On top of a robot's forearm, a clamp ring must hold a suction duct, 104 mm across, high enough to drop freely to the gripper. Design the support. Its seat is a flat pad, 120 × 44 mm, with two M10 threads 80 mm apart along the arm; their middle is the datum. The ring's foot needs a level face 162 mm ahead, 38 mm to the right and 410 mm up, with two M8 threads 50 mm apart, turned 40° toward the right. The ring's middle is 80 mm above that face. About 90 mm up, the support also carries a cable coupler with an M16 × 1.5 thread that faces right. Allow 200 N of tug from the duct in any direction. Splashes occur; 400 a year.

Two level faces at different heights, with a wall between them for the coupler, make a bracket with two bends. It is laser cut from 8 mm S355 and folded, with no welds to distort it. The 8 mm also gives the M8 threads a full diameter of depth.

The wall stands 44 mm to the left of the seat's screws, so that a driver reaches them from above. It starts 120 mm wide at the foot, narrows, then leans forward to the ring's tab, which folds back to the right, as the foot does. The inside radius of both bends is 15 mm.

The weakest place is the elbow where the wall starts to lean, about 37 mm across. A sideways tug of 200 N acts some 245 mm from it, which gives about 125 MPa. That is roughly a third of the 355 MPa yield; plain S235 would hold too, but leave less for a snagged duct. The inner corner there has a 30 mm radius.

The part in CadQuery (millimetres):

```python
"""Duct mast."""

import cadquery as cq

CLEARANCE = {3: 3.4, 4: 4.5, 5: 5.5, 6: 6.6, 8: 9, 10: 11, 12: 13.5, 16: 17.5, 20: 22, 24: 25}

CLAMP_BOLTS = [(-25, 0), (25, 0)]  # M8

MAST_BOLTS = [(-40, 0), (40, 0)]  # M10
MAST_T, MAST_BEND, MAST_Y, MAST_H, MAST_TAB, MAST_LIP = 8, 15, 44, 410, (162, -38), 22
TAB_HALF = 34
MAST_WEB = [(-60, 0), (60, 0), (60, 40), (44, 250), (MAST_TAB[0] + TAB_HALF, MAST_H - 50), (MAST_TAB[0] + TAB_HALF, MAST_H), (MAST_TAB[0] - TAB_HALF, MAST_H),
            (MAST_TAB[0] - TAB_HALF, MAST_H - 42), (4, 262), (-60, 40)]

t, r, tab = MAST_T, MAST_BEND, MAST_TAB[1] - TAB_HALF

# The bent sheet, seen from the side
sheet = (
    cq.Workplane("YZ")
    .workplane(offset=-100)
    .polyline([(-MAST_LIP, 0), (MAST_Y + t, 0), (MAST_Y + t, MAST_H), (tab, MAST_H),
               (tab, MAST_H - t), (MAST_Y, MAST_H - t), (MAST_Y, t), (-MAST_LIP, t)])
    .close()
    .extrude(300)
    .edges("|X")
    .edges(cq.selectors.BoxSelector((-101, MAST_Y - 1, t - 1), (201, MAST_Y + 1, MAST_H - t + 1)))
    .fillet(r)
    .edges("|X and >Y")
    .fillet(r + t)
)

# Its outline, seen from the front
web = cq.Workplane("XZ").polyline(MAST_WEB).close().extrude(100, both=True)
for x, z, radius in [(44, 250, 30), (MAST_TAB[0] + TAB_HALF, MAST_H - 50, 20), (4, 262, 40)]:
    web = web.edges(cq.selectors.NearestToPointSelector((x, 0, z))).fillet(radius)

foot_holes = cq.Workplane("XY").pushPoints(MAST_BOLTS).circle(CLEARANCE[10] / 2).extrude(t)

# M8 threads for the clamp
ring_holes = (
    cq.Workplane("XY", origin=(*MAST_TAB, MAST_H))
    .transformed(rotate=(0, 0, -40))
    .pushPoints(CLAMP_BOLTS)
    .circle(8 / 2)
    .extrude(-t)
)

# M16 x 1.5 port for the coupler
coupler_hole = cq.Workplane("XZ", origin=(0, MAST_Y, 90)).circle(16 / 2).extrude(-t)

result = sheet.intersect(web).cut(foot_holes).cut(ring_holes).cut(coupler_hole)
```
